- Holds the deck of a benchtop instrument above its sheet-metal floor, directly over a foot.
- Datum: the floor's inner face. The deck's underside lies 128.5 mm above it.
- Both neighbours have a 6.6 mm hole on the post's axis. M6 screws enter from outside, 10.5 mm past the floor's face and 12.5 mm past the deck's.
- Worst load: 300 N straight down, if someone leans on the deck right above one post.
- Four set the deck's level, so their lengths must agree.
- Dry, inside a closed housing.
- 400 a year.

Compression hardly matters: 300 N on the roughly 126 mm² left around an M6 thread is 2.4 MPa. The diameter follows from the thread and the seat. At 14 mm there are 4 mm of wall outside the M6, and a flat ring around each 6.6 mm hole.

Bright 6061 bar already has a good outside, so it is only sawn, faced to 128.5 mm and tapped. Facing sets the length on which the deck's level depends.

Both ends are the same, so the post cannot go in upside down. Each has 15 mm of full thread, which leaves 2.5 mm beyond the longer screw. Chamfers of 0.5 mm keep burrs off the seats. Inside a dry housing the aluminium needs no coating.

CAD program (CadQuery, mm):

```python
"""Pillar."""

import cadquery as cq

PITCH = {1.6: 0.35, 2: 0.4, 2.5: 0.45, 3: 0.5, 4: 0.7, 5: 0.8, 6: 1, 10: 1}  # by thread diameter; M10x1 is a fine thread
CABINET_H = 130
SHEET_T = 1.5
PILLAR_D = 14
PILLAR_H = CABINET_H - SHEET_T
PILLAR_THREAD = 15


def blind_thread(body, face, d, depth):
    return (
        body.faces(face)
        .workplane()
        .hole(d, depth)
        .faces(face)
        .workplane()
        .hole(d - PITCH[d], depth + 2 * PITCH[d])
    )


def make_pillar():
    pillar = (
        cq.Workplane("XY")
        .circle(PILLAR_D / 2)
        .extrude(PILLAR_H)
        .edges("%CIRCLE")
        .chamfer(0.5)
    )
    pillar = blind_thread(pillar, "<Z", 6, PILLAR_THREAD)
    pillar = blind_thread(pillar, ">Z", 6, PILLAR_THREAD)
    return pillar


result = make_pillar()
```
